- Job: hold a hydraulic shock absorber that stops a fast switch shaft at the end of its opening swing.
- Shock absorber: body threaded M25 × 1.5 along its length, with a lock nut 32 mm across flats. Its position along its own axis must be adjustable, to set the stroke.
- Support: the straight vertical edge of an S235 steel plate 6.35 mm thick. The absorber's axis is square to that edge and 16.3 mm to one side of the plate's middle plane. Its body runs back 69 mm from the edge beside the plate, 0.65 mm clear of the plate's face.
- Load: 66 J taken over 22 mm, so 3 kN on average, pushing the holder away from the edge.
- Plated, inside an outdoor cabinet.
- 3,000 a year.

The absorber already has a thread along its body, so the simplest holder is a threaded block: screw the body through to set the stroke, then lock it with the nut. At 15.88 mm thick the block has ten turns of M25 × 1.5.

The load pulls the block off the plate's edge, and it acts 16.3 mm to one side. That bends the joint with 3,000 × 0.0163 = 49 N m, so I make the block 88 mm tall, for a long weld. On the side that the load pulls open, the weld must stop 12 mm above and below the absorber's axis, because the hole and the body leave no room for it there. That leaves 64 mm of weld, and the plate beside it sees about 120 MPa at the average force. S235 yields at 235 MPa, and the absorber's peak is higher than the average and has to be measured. A block 64 mm tall would be too short: it would leave 40 mm of weld on that side and about 190 MPa, with too little left below yield for the peak.

Across, the block is 44 mm wide with its hole in the middle. It overhangs the plate's far face by 2.5 mm, a small ledge for the weld on that side.

It is laser cut from S355 plate with 6 mm corners, then tapped, welded on, and plated with the frame.

The part in CadQuery (millimetres):

```python
"""Damper block. Is welded on the mechanism plate's front edge. The damper is screwed through it to set its stroke, and locked by its nut.
The damper's axis is the z axis, which points away from the plate; z = 0 is the plate's edge, and y is up"""

import cadquery as cq

DISC_T = 15.88
DAMPER_D = 25
DAMPER_BLOCK = (44, 88, 6)  # the height leaves 64 of weld on the damper's side of the plate

wide, high, radius = DAMPER_BLOCK

result = (
    cq.Workplane("XY")
    .rect(wide, high)
    .extrude(DISC_T)
    .edges("|Z")
    .fillet(radius)
    .faces(">Z")
    .workplane(origin=(0, 0, DISC_T))
    .hole(DAMPER_D)  # M25 x 1.5
)
```
